Two of these join the fore and aft cross members of a small boat's welded aluminium frame, and carry the lifting rails above.

Datum: the bar's middle, y forward.
- The cross members' facing sides are at y = -219.5 and 219.5. They are 15 mm high, and a deck plate lies flat across their tops and this part.
- Two rail supports are bolted down through the plate with M5 bolts at y = -153, -130, 186 and 209, and nuts underneath.
- A lift of 300 N may come wholly on one support. It acts at y = -108 or y = 164.
- Tightening the bolts must not crush the part.
- Outdoors, spray, brackish water.
- 50 boats a year.

Height is set at 15 mm by the deck plate, so I look for a closed section of that height that welds well. A 25 x 15 x 2 mm tube in 6061-T6, sawn to 439 mm, butts squarely between the cross members.

The worst lift is at y = -108. The aft end then carries 224 N, and the moment at the bolt at y = -130 is 224 × 89.5 + 300 × 22, or 26.6 N·m. Through the drilled section that is about 59 MPa, which 6061 takes easily.

Each bolt has a 5.5 mm hole below and an 8.2 mm hole in the upper wall. A round spacer drops in from above, stands on the lower wall and ends flush with the top, so the bolt clamps metal instead of squeezing the tube.

The welds across the top are dressed flush, so that the deck plate lies flat. The holes are drilled after welding, in one jig with the rest of the frame, because weld shrinkage would move them. Powder coating follows.

The model, in CadQuery:

```python
"""Side bar. It lies along x, which is the brief's y, with its middle at x = 0 and its underside on z = 0.
BAR_Y and RAIL_Y are measured forward from the boat's stern."""

import cadquery as cq

CLEAR = {3: 3.4, 4: 4.5, 5: 5.5, 6: 6.6, 8: 9}  # clearance holes by screw size
BAR_Y = (264, 728)
BAR_W = 25
BAR_H = 15
BAR_WALL = 2
BAR_R = 1.5
SPACER_HOLE = 8.2
SIDE_BAR_L = BAR_Y[1] - BAR_Y[0] - BAR_W
RAIL_Y = (388, 660)
FOOT_HOLES = (22, 45)


def tube(length):
    """The frame's rectangular tube, lying along x on z = 0."""
    bore = (
        cq.Workplane("YZ", origin=(0, 0, BAR_H / 2))
        .rect(BAR_W - 2 * BAR_WALL, BAR_H - 2 * BAR_WALL)
        .extrude(length / 2, both=True)
    )
    return (
        cq.Workplane("XY")
        .box(length, BAR_W, BAR_H, centered=(True, True, False))
        .edges("|X")
        .fillet(BAR_R)
        .cut(bore)
    )


def upright_bolts():
    """The y of the bolts in the feet of a rail's two uprights."""
    return [RAIL_Y[0] - d for d in FOOT_HOLES] + [RAIL_Y[1] + d for d in FOOT_HOLES]


def side_bar_holes():
    return [(y - sum(BAR_Y) / 2, 0) for y in upright_bolts()]


length = SIDE_BAR_L
holes = side_bar_holes()

result = (
    tube(length)
    .copyWorkplane(cq.Workplane("XY", origin=(0, 0, BAR_H)))
    .pushPoints(holes)
    .cboreHole(CLEAR[5], SPACER_HOLE, BAR_WALL)  # the spacers drop in from this side
)
```
